The heel of a robot hand's palm is bare aluminium and needs a grippy covering. Dimensions in mm from the wrist axis and wrist face, palm toward -y; pairs are (x, z).

- Cover surface: 94 wide; its front bulges to y = -37 at z 35 to 45 and falls back to -17.5 at z = 88.
- Above: a raised rib whose lower edge falls from a corner at (11.5, 89.1) by 0.165 per mm toward -x, 0.2 toward +x; the corner is rounded to R 30, so the edge peaks at z = 88.6.
- Thumb side: a rubber bellows leaves the surface along a curve near (8, 15), (0, 29), (1, 47), (14, 62), (30, 68), (46, 67). Its lip is bonded to the covering's edge. Its apron, 1.1 thick, covers all right of x = 9.75, up to a line through (9.75, 38.5), (24.9, 58) and (60, 58).
- Below: air vents from x -6.2 to 8.2, z 10.8 to 14.2, stay open.
- The housing's seam at y = 3 must open for service.
- 300 a year.

The neighbours draw most of the outline; what remains to choose is thickness, grip and edges. NBR, moulded to the bulging surface, lies on it without being stretched and is bonded all over.

I make it 1.1 mm thick, the same as the bellows' apron, so that the joint between them is flush to the touch. A gap of 0.1 mm lets both be laid without one riding on the other, and takes the glue between the bellows' lip and the skin's edge. The top edge also stops 0.1 mm short of the rib.

Five grooves, 0.8 mm wide and 0.25 mm deep, cross the upper part at a pitch of 2.7 mm. They leave 0.85 mm of rubber beneath. Toward the thumb the top one runs out at the skin's top edge near x = 30 and the next near x = 42; there the edge itself is only 0.85 mm thick.

Over the vents the lower edge steps up to z = 15.2 and leaves them open. Round the side of the palm the skin ends at least 5 mm in front of the wrist axis, well short of the seam, so the housing opens without cutting any rubber.

The part in CadQuery (millimetres):

```python
"""Palm skin."""

import math
import cadquery as cq

DOT_D = 0.6
FINGER_PITCH = 23
PALM_HALF = 47
PALM_FRONT = 17.5
PALM_BACK = 27.3
SKIN = 0.9
NECK_Z = 8.8
PALM_ROWS = [(NECK_Z, 24.5, 24.5, 24.5, 24.5, 24, 24, 24, 24, 0), (13.5, 29, 26.5, 26.5, 25.3, 26, 24, 24.5, 22.5, 0),
             (18.3, 33.8, 32.5, 30, 26.2, 31, 25.5, 26, 18.5, 0), (23.3, 40.3, 40, 33.5, 27, 40, 27, 27, 12.5, 0),
             (28, 45.5, 45.5, 35.5, PALM_BACK, 47, 27.5, 28, 8.5, 0), (35, PALM_HALF, PALM_HALF, 37, PALM_BACK, 50, 28, 27, 7, 0),
             (45, PALM_HALF, PALM_HALF, 37, PALM_BACK, 50, 28, 25, 7, 0), (56, PALM_HALF, PALM_HALF, 35, PALM_BACK, 48, 26, 21, 7, 0),
             (68, PALM_HALF, PALM_HALF, 29, PALM_BACK, 42, 19, 12, 7, 0), (76, PALM_HALF, PALM_HALF, 23, PALM_BACK, 28, 11.5, 6.5, 7, 0),
             (83, PALM_HALF, PALM_HALF, 18, PALM_BACK, 9, 6.4, 5.5, 7, 0.1), (88, PALM_HALF, PALM_HALF, PALM_FRONT, PALM_BACK, 5.5, 5.5, 5.5, 7, 0.4),
             (104, PALM_HALF, PALM_HALF, PALM_FRONT, PALM_BACK, 5.5, 5.5, 5.5, 7, 1.3), (112, PALM_HALF, PALM_HALF, PALM_FRONT, 24.3, 5.5, 5.5, 5.5, 7, 1.5),
             (120, PALM_HALF, PALM_HALF, PALM_FRONT, 19, 5.5, 5.5, 5.5, 6.5, 0.9), (130, PALM_HALF, PALM_HALF, PALM_FRONT, 15.5, 5.5, 5.5, 5.5, 6, 0.2)]
PEAK_X, FALL_LEFT, FALL_RIGHT = 0.5 * FINGER_PITCH, 0.165, 0.2  # every seam across the palm peaks under the middle finger
SKIN_TOP_Z = 89
HEEL_SKIN = 1.1
PAD_SIDE_Y = -5
VENTS = 7
VENT_X = -5.6
VENT_PITCH = 2.05
VENT_Z = (11.4, 13.6)
HEEL_DOT = (-15.3, 27.4)
PAD_CORNER = 4
THUMB_ROOT = (24.9, -28, 38.5)
ROOT_ANGLE = 27
OPPOSE_ANGLE = 49.5
MERIDIANS = [((29.5, -31, 69), (33.5, -43, 58.5), (36.5, -44, 51)), ((48.5, -33.5, 66), (45, -38, 58), (45.5, -38.5, 50)),
             ((51, -10.5, 71), (53, -17.5, 60.5), (49.5, -29, 49)), ((51, -3, 49), (55.5, -15.5, 48), (51, -25.5, 39)),
             ((51.5, -5, 32.5), (51.5, -15, 32.5), (46, -26, 28.5)), ((43, -4.5, 19.5), (44.5, -18, 19.5), (40.5, -27, 20.5)),
             ((31.5, -9.5, 13), (33.5, -21.5, 11.5), (32.5, -35, 15.5)), ((20.5, -22.5, 12), (19, -35.5, 11), (24, -41, 16)),
             ((7.5, -31.5, 13), (9, -44, 15.5), (18.5, -47, 22.5)), ((-2, -40.5, 28.5), (7.5, -47, 30.5), (19.5, -49.5, 34.5)),
             ((-1.5, -41, 47.5), (7, -48, 46), (20.5, -51, 43.5)), ((13.5, -35.5, 64), (17, -47.5, 55.5), (28, -49, 50.5))]
CROWN = (18.2, 10.5, 15.5)
PALM_CORE = (24, -2, 43)  # the lip turns in toward here
APRON_X = VENT_X + VENTS * VENT_PITCH + 1
APRON_TOP = 58
ROOT = cq.Location(THUMB_ROOT, (0, 1, 0), ROOT_ANGLE)
OPPOSED = ROOT * cq.Location((0, 0, 0), (0, 0, 1), -OPPOSE_ANGLE)
FAR = 150


def outline(sheet, *corners):
    """A closed profile on a workplane through corners (u, v), rounded where a radius follows."""
    points = [cq.Vector(*c[:2]) for c in corners]
    for k, (before, p, after, c) in enumerate(zip(points[-1:] + points, points, points[1:] + points[:1], corners)):
        r = c[2] if len(c) > 2 else 0
        start = p
        if r:
            a, b = (before - p).normalized(), (after - p).normalized()
            half = math.acos(a.dot(b)) / 2
            start, end = p + a * (r / math.tan(half)), p + b * (r / math.tan(half))
            middle = p + (a + b).normalized() * (r / math.sin(half) - r)
        sheet = sheet.lineTo(start.x, start.y) if k else sheet.moveTo(start.x, start.y)
        if r:
            sheet = sheet.threePointArc((middle.x, middle.y), (end.x, end.y))
    return sheet.close()


def band(sheet, points, width):
    """A strip of that height along a smooth line that runs from left to right."""
    low, high = ([(u, v + s * width / 2) for u, v in points] for s in (-1, 1))
    return (sheet.moveTo(*low[0]).spline(low[1:], includeCurrent=True)
            .lineTo(*high[-1]).spline(high[-2::-1], includeCurrent=True).close())


def evenly(rows, count):
    """Rows at even steps on curves that pass through the given ones and never overshoot them."""
    steps = [math.hypot(b[0] - a[0], max(abs(v - u) for u, v in zip(a[1:5], b[1:5]))) for a, b in zip(rows, rows[1:])]
    rates = [[(v - u) / h for u, v in zip(a, b)] for a, b, h in zip(rows, rows[1:], steps)]
    slopes = [rates[0], *([2 * p * q / (p + q) if p * q > 0 else 0 for p, q in zip(a, b)] for a, b in zip(rates, rates[1:])), rates[-1]]
    for i in range(count):
        s, k = i * sum(steps) / (count - 1), 0
        while k < len(steps) - 1 and s > steps[k]:
            s, k = s - steps[k], k + 1
        t, h = s / steps[k], steps[k]
        yield [(1 + 2 * t) * (1 - t) ** 2 * a + t * (1 - t) ** 2 * h * p + t * t * (3 - 2 * t) * b + t * t * (t - 1) * h * q
               for a, b, p, q in zip(rows[k], rows[k + 1], slopes[k], slopes[k + 1])]


def ring(z, left, right, front, back, across, deep, right_r, back_r, hollow):
    """One section of a sculpted body: four quarter ellipses between straight sides; the palm's back waves over its four knuckles."""
    corners = [(-left, -front, (0, deep), (across, 0)), (right, -front, (-right_r, 0), (0, right_r)), (right, back, (0, -back_r), (-back_r, 0)), (-left, back, (back_r, 0), (0, -back_r))]
    bends = [[cq.Vector(x + a[0] * s + b[0] * t, y + a[1] * s + b[1] * t, z) for s, t in ((1, 0), (0.448, 0), (0, 0.448), (0, 1))] for x, y, a, b in corners]
    edges = [e for bend, following in zip(bends, bends[1:] + bends[:1]) for e in (cq.Edge.makeBezier(bend), cq.Edge.makeLine(bend[-1], following[0]))]
    a, b, shares = bends[2][-1], bends[3][0], (0, 0.07, 0.21, 0.36, 0.5, 0.64, 0.79, 0.93, 1)
    waves = [a + (b - a) * s - cq.Vector(0, hollow * (k in (2, 4, 6)), 0) for k, s in enumerate(shares)]
    edges[5] = cq.Edge.makeSpline(waves, tangents=[b - a, b - a], parameters=list(shares), scale=False)
    return cq.Wire.assembleEdges(edges)


def palm(out=0.0, count=34):
    """The palm's outer shape, or a layer outside it."""
    rows, rings = list(evenly(PALM_ROWS, count)), []
    for k, (z, *row) in enumerate(rows):
        a, b = rows[max(k - 1, 0)], rows[min(k + 1, count - 1)]
        sides = [out * math.hypot(1, (b[i] - a[i]) / (b[0] - a[0])) for i in (1, 2, 3, 4)]
        radii = [v + min(sides) * 0.2 + (sum(sides) / 4) * 0.8 for v in row[4:8]]
        rings.append(ring(z, *(v + s for v, s in zip(row, sides)), *radii, row[8]))
    return cq.Workplane(obj=cq.Solid.makeLoft(rings))


def peaked(z, x):
    """The height at x of a seam that peaks at z."""
    return z - (PEAK_X - x) * FALL_LEFT if x < PEAK_X else z - (x - PEAK_X) * FALL_RIGHT


def seam(z, left=-PALM_HALF - 4, right=PALM_HALF + 4):
    return [(left, peaked(z, left)), (PEAK_X, z, 30), (right, peaked(z, right))]


def pad_corner(z, side):
    """What rounds a pad's upper corner on one of the palm's edges, at the seam that peaks at z."""
    r, h = PAD_CORNER, peaked(z, side * (PALM_HALF + SKIN / 2)) - 0.2
    y, slant = PAD_SIDE_Y - r, r * math.sqrt(0.5)
    return (cq.Workplane("YZ", origin=(side * PALM_HALF - 3, 0, 0))
            .moveTo(y, h).threePointArc((y + slant, h - r + slant), (PAD_SIDE_Y, h - r))
            .lineTo(PAD_SIDE_Y + 1, h - r).lineTo(PAD_SIDE_Y + 1, h + 2).lineTo(y, h + 2).close().extrude(6))


def apron_zone(sheet, gap=0.0):
    """Where the bellows' apron covers the palm in the skin's place."""
    left, top = APRON_X - gap, APRON_TOP + gap
    return outline(sheet, (left, VENT_Z[0], 1), (60, VENT_Z[0]), (60, top), (THUMB_ROOT[0], top), (left, THUMB_ROOT[2]))


def bellows_net(inward=0.0):
    """Control points of the bellows' root, a ring under the palm's skin and one at the lip; on its outside, or that far inside."""
    meridians = []
    for k, (lip, *_) in enumerate(MERIDIANS):
        lip = cq.Vector(lip)
        along = cq.Vector(MERIDIANS[(k + 1) % len(MERIDIANS)][1]) - cq.Vector(MERIDIANS[k - 1][1])
        core = (cq.Vector(PALM_CORE) - lip).normalized()
        normal = core.cross(along).normalized()
        meridians.append([lip + core * deep + normal * inward for deep in (7, 0)])
    return [list(points) for points in zip(*meridians)]


def arcs(points):
    """The Bezier spans of the smooth closed line inside a ring of control points."""
    return [[(a + b * 4 + c) * (1 / 6), (b * 2 + c) * (1 / 3), (b + c * 2) * (1 / 3), (b + c * 4 + d) * (1 / 6)]
            for a, b, c, d in zip(*[points[k:] + points[:k] for k in range(4)])]


def hoop(points):
    return cq.Wire.assembleEdges([cq.Edge.makeBezier(span) for span in arcs(points)])


def bellows_room(inward):
    """All that the bellows' root encloses, from deep in the palm up to the crown."""
    net, root = bellows_net(inward), cq.Vector(THUMB_ROOT)
    way = cq.Vector((OPPOSED * cq.Location((1, 0, 0))).toTuple()[0]) - root
    low, high = ([p + way * (height - (p - root).dot(way)) for p in points] for points, height in ((net[0], -30), (net[-1], CROWN[0] - inward)))
    return cq.Workplane(obj=cq.Solid.makeLoft([hoop(points) for points in (low, *net, high)], True))


vent_left = VENT_X - 2
front = cq.Workplane("XZ")

skin = palm(HEEL_SKIN)
skin = skin.intersect(outline(front, *seam(SKIN_TOP_Z), (51, 15.2), (vent_left + 1.5, 15.2, 1), (vent_left - 1, 11.4, 2), (-51, 11.4)).extrude(FAR / 3))
skin = skin.intersect(outline(cq.Workplane("YZ"), (-FAR / 3, 0), (-20, 0), (PAD_SIDE_Y - 1, 20, 20), (PAD_SIDE_Y, 100), (-FAR / 3, 100)).extrude(FAR, both=True))
skin = skin.cut(apron_zone(front, 0.1).extrude(FAR))

groove_floor = palm(HEEL_SKIN - 0.25)
for z in (67.5 + k * 2.7 for k in range(5)):
    line = band(cq.Workplane("XZ", origin=(0, -12, 0)), [(-41, z - 0.6), (-25, z - 0.2), (-5, z + 3), (15, z + 6), (50, z + 6)], 0.8)
    skin = skin.cut(line.extrude(FAR / 3 - 12).cut(groove_floor))

skin = skin.cut(palm())
for side in (1, -1):
    skin = skin.cut(pad_corner(SKIN_TOP_Z, side))
dot = cq.Workplane("YZ", origin=(-FAR / 3, 0, 0)).center(*HEEL_DOT).circle(DOT_D / 2).extrude(FAR / 3 - 40)
skin = skin.cut(dot.cut(palm(HEEL_SKIN - 0.3)))
skin = skin.cut(bellows_room(-0.1))

result = cq.Workplane(obj=max(skin.solids().vals(), key=lambda s: s.Volume()))
```
